- Four of these join a 6 m welded beam to the two trucks that carry it. The same piece must serve front and back, turned round.
- Datum: centre of the truck's top plate; x across the truck, y along it.
- Truck plate: x ±82.5, y to 390 mm. It has tapped M12 holes at x ±52.5, y 365, a 10 mm dowel hole at x 0, y 365, and a 70 mm cable hole at x 0, y 250.
- Beam: its 4 mm floor lies 24 mm above the truck plate and starts at x −72.5. Its edge is at y 310 at the back and y 340 at the front. The back has a 60 mm cable hole over the truck's.
- Worst load, with one truck jammed: 14 kN across the truck at the dowel. About 4 kN of weight.
- The beam must come off again and return to the same place.
- 240 a year.

The foot is welded to the beam and screwed to the truck, so its screws must lie outside the beam, where a key can reach them. The plate therefore runs from y 190 to 390 mm. That puts the axes of the M12 screws 55 mm outside the beam's edge at the back and 25 mm at the front.

It is S235 plate, laser-cut to 145 × 200 mm and 24 mm thick when finished. The contact face, counterbores and dowel hole are machined after welding, because welding would pull them out of line. The 13 mm deep counterbores sink the heads and leave 11 mm under them.

The reamed 10 mm hole fixes the position and takes the jammed load. It is drilled undersize and reamed together with the truck's at the first assembly: each truck has two pins 730 mm apart, and holes finished separately would not let both in. Over about 22 mm of pin that is 14,000 / (10 × 22) = 64 MPa of bearing pressure. A 70 mm hole clears the cable way and its grommet. At the front it stays unused, which is cheaper than a second kind of foot.

The part in CadQuery (millimetres):

```python
"""Beam foot. x runs from the rail's middle and z from the floor: the brief's datum lies at x 107.5, z 841."""

import cadquery as cq

CLEAR = {3: 3.4, 4: 4.5, 5: 5.5, 6: 6.6, 8: 9, 10: 11, 12: 13.5}
COUNTERBORE = {3: 6, 4: 8, 5: 10, 6: 11, 8: 15, 10: 18, 12: 20}
SPAN = 6000
TRUCK_X = (25, 190)
TRUCK_MID = sum(TRUCK_X) / 2
PEDESTAL_Y = 390
PEDESTAL_Z = (821.5, 841)
FOOT_PORT_Y = 250
FOOT_PORT_D = 60
FOOT_SCREWS, FOOT_DOWEL = [(55, 365), (160, 365)], (TRUCK_MID, 365)
BEAM_X = (35, SPAN - 35)
BEAM_Z = (865, 1190)

result = (
    cq.Workplane("XY", origin=(BEAM_X[0], PEDESTAL_Y - 200, PEDESTAL_Z[1]))
    .box(2 * (TRUCK_MID - BEAM_X[0]), 200, BEAM_Z[0] - PEDESTAL_Z[1], centered=False)
    .faces(">Z")
    .workplane(origin=(0, 0, BEAM_Z[0]))
    .pushPoints(FOOT_SCREWS)
    .cboreHole(CLEAR[12], COUNTERBORE[12], 13)
    .pushPoints([FOOT_DOWEL])
    .hole(10)
    .pushPoints([(TRUCK_MID, FOOT_PORT_Y)])
    .hole(FOOT_PORT_D + 10)
)
```
